The moving end of an air cylinder carries the user's tool and ties three rods together. Heights are from the housing's front face, retracted; positions are from the cylinder axis.

- All three rod ends lie at 5.5 mm. The piston rod is on the axis: 9.4 mm diameter, flats 8 mm apart from 1.0 mm up, M5 thread. Its screw is a low-head DIN 7984 M5 x 10, with a head 8.5 mm wide and 3.5 mm high.
- Guide rods of 4.95 mm, with M3 threads, stand 18.03 mm to each side on the housing's diagonal. Their bushes must be able to align them.
- A thin 8 mm spanner needs 4 mm of height over the housing and must always reach the flats between the guide rods.
- The tool has two M4 screws 20 mm apart and sits flat.
- Mounting screws with 8.5 mm heads, 18.03 mm out on the other diagonal, stay reachable from above.
- Stay within the housing's sides, 18 mm from the axis, and under 22 mm high.
- Loads: 314 N along the axis, 15 N across it, 0.2 N m about it.
- 2,000 a year.

A narrow bar along the guide rods' diagonal leaves the mounting screws open. I mill it from 6061-T6 flat bar in two set-ups, then tumble and anodise it. It is 47 x 15 x 8 mm, with corners clipped flush with the housing's sides.

Pockets 1 mm deep locate the rods, so the underside sits at 4.5 mm and the spanner has room. The middle pocket, 8.2 x 9.6 mm, takes the piston rod by its flats and so fixes the way the spanner goes on. The guide pockets are 5.2 mm wide, which lets the rods shift to suit their bushes.

Counterbores, 11 mm wide and 4.7 mm deep in the middle and 6.5 x 4 mm at the guides, sink the screw heads under the tool. The middle one leaves two strips 2 mm wide and 8 mm high. Alone, they would carry 157 N x 10 mm at 37 MPa. The M4 threads run through the full 8 mm.

The model, in CadQuery:

```python
"""Yoke: z = 0 is its underside, 4.5 mm over the housing's front face; x runs along the guide rods' diagonal."""

import math
import cadquery as cq

M3 = 3
M4 = 4
M5 = 5
CLEARANCE_HOLE = {M3: 3.4, M5: 5.5}  # ISO 273 medium
EDGE = 0.2  # broken edges and the mouths of threads
LEAD = 0.3  # lead-in of bores and spigots
BODY_W = 36
HOLE_PITCH = 25.5
YOKE_L, YOKE_W, YOKE_T = 47, 15, 8
YOKE_ANGLE = 45
YOKE_CLIP = (YOKE_L + YOKE_W) / 2 - BODY_W / 2 / math.cos(math.radians(YOKE_ANGLE))  # flush with the body's sides
YOKE_R = 0.5
GUIDE_PITCH = HOLE_PITCH / math.cos(math.radians(YOKE_ANGLE))
TOOL_PITCH = 20  # two M4 threads for the user's tool
CENTRE_SINK_D, CENTRE_SINK_DEPTH = 11, 4.7
GUIDE_SINK_D, GUIDE_SINK_DEPTH = 6.5, 4
PILOT_DEPTH = 1  # pockets that locate the three rods
PILOT_PLAY = 0.2  # lets the bushes align the rods
PILOT_R = 2.5  # the middle pocket takes the rod by its flats, so that a spanner goes on across the yoke
ROD_FLATS = 8
ROD_END_D = 9.4  # diameter of the piston rod's end, where the flats are
GUIDE = 5

yoke = (
    cq.Workplane("XY")
    .rect(YOKE_L, YOKE_W)
    .extrude(YOKE_T)
    .edges("|Z").chamfer(YOKE_CLIP)
    .edges("|Z").fillet(YOKE_R)
    .faces("|Z").edges().chamfer(EDGE)
)
yoke = (
    yoke.faces(">Z").workplane(origin=(0, 0, YOKE_T))
    .cboreHole(CLEARANCE_HOLE[M5], CENTRE_SINK_D, CENTRE_SINK_DEPTH)
    .faces(">Z").workplane(origin=(0, 0, YOKE_T))
    .rarray(GUIDE_PITCH, 1, 2, 1)
    .cboreHole(CLEARANCE_HOLE[M3], GUIDE_SINK_D, GUIDE_SINK_DEPTH)
    .faces(">Z").workplane(origin=(0, 0, YOKE_T))
    .rarray(TOOL_PITCH, 1, 2, 1)
    .hole(M4)
)
# the mouths of the holes, without the outline's corners
yoke = yoke.faces(">Z").edges("%CIRCLE").filter(lambda edge: edge.radius() > YOKE_R).chamfer(EDGE)

rod_pocket = (
    cq.Workplane("XY")
    .box(ROD_FLATS + PILOT_PLAY, ROD_END_D + PILOT_PLAY, PILOT_DEPTH, centered=(True, True, False))
    .edges("|Z").fillet(PILOT_R)
)
yoke = (
    yoke.cut(rod_pocket)
    .edges(cq.selectors.BoxSelector((-5, -5, -0.1), (5, 5, 0.1), boundingbox=True))
    .chamfer(LEAD)
)

guide_pockets = (
    cq.Workplane("XY")
    .rarray(GUIDE_PITCH, 1, 2, 1)
    .circle((GUIDE + PILOT_PLAY) / 2)
    .extrude(PILOT_DEPTH)
)
yoke = (
    yoke.cut(guide_pockets)
    .faces("<Z").edges("%CIRCLE")
    .filter(lambda edge: abs(2 * edge.radius() - (GUIDE + PILOT_PLAY)) < 1e-3)
    .chamfer(LEAD)
)

result = yoke
```
